- Connects a cooling hose of 8 mm bore to a water port on a vacuum pump. Each pump has one for supply and one for return.
- Port: G 1/4 thread, 15 mm deep, with a flat end face. Its outside is a hexagon of 19.05 mm, and it is welded to a thin tube that must not be twisted.
- A bonded washer, 18.7 × 13.4 × 1.25 mm, seals on the end face.
- The two ports are parallel, 32 mm apart between centres.
- Water: 100 l/h at 15–35 °C, up to 6 bar, which pushes the hose off with at least 0.6 × π × 4² = 30 N.
- The hose goes on by hand and is held by a clip.
- 1,200 a year, for 600 pumps.

Three barbs help the clip to hold the hose, which the water pushes off with 0.6 × π × 4.6² = 40 N where it is stretched over them. Each rises gently from 8 to 9.2 mm on the side where the hose comes on, and ends in a square step that faces the pump. The hose stretches by 15% as it slides on, and the steps bite when it is pulled. It has 19 mm of length to sit on.

The hexagon measures 19.05 mm, like the port's. Two spanners of one size tighten the joint, one of them holding the port so that the tube is not twisted. The hexagon also covers the whole 18.7 mm washer, and its 22 mm corners leave 10 mm to the other nozzle.

The bore is 5.5 mm, so 100 l/h flows at 1.2 m/s, and 1.25 mm of wall remains between the barbs. The 10 mm shank stops short of the port's thread end.

It is turned from hexagon bar of stainless steel 304, which the water does not rust, and tumbled.

The part in CadQuery (millimetres):

```python
"""Water nozzle."""

from math import cos, pi

import cadquery as cq

G4_D, G4_PITCH = 13.16, 1.337
WATER_HEX = 19.05
NOZZLE_HEX_H = 6


def stud(d, pitch, length):
    """A male thread under a shoulder at z = 0, from its chamfered tip to its relief."""
    r, root, relief = d / 2, round(d / 2 - 0.75 * pitch, 1), 2 if pitch <= 1 else 2.5
    return [(root, -length), (r, r - root - length), (r, -relief), (root, -relief), (root, 0)]


# The half section of a round piece, from (radius, z) corners.
barbs = [corner for z in (12, 17, 22) for corner in ((4, z), (4.6, z), (4.6, z + 0.5), (4, z + 3))]
water_nozzle_section = [
    (2.75, -10),
    *stud(G4_D, G4_PITCH, 10),
    (11.1, 0),
    (11.1, NOZZLE_HEX_H - 1),
    (9.4, NOZZLE_HEX_H),
    (4, NOZZLE_HEX_H),
    *barbs,
    (2.75, 25),
]

hexagon = cq.Workplane("XY").polygon(6, WATER_HEX / cos(pi / 6)).extrude(30, both=True)

nozzle = (
    cq.Workplane("XZ")
    .polyline(water_nozzle_section)
    .close()
    .revolve(360, (0, 0, 0), (0, 1, 0))
    .intersect(hexagon)
)

result = nozzle
```
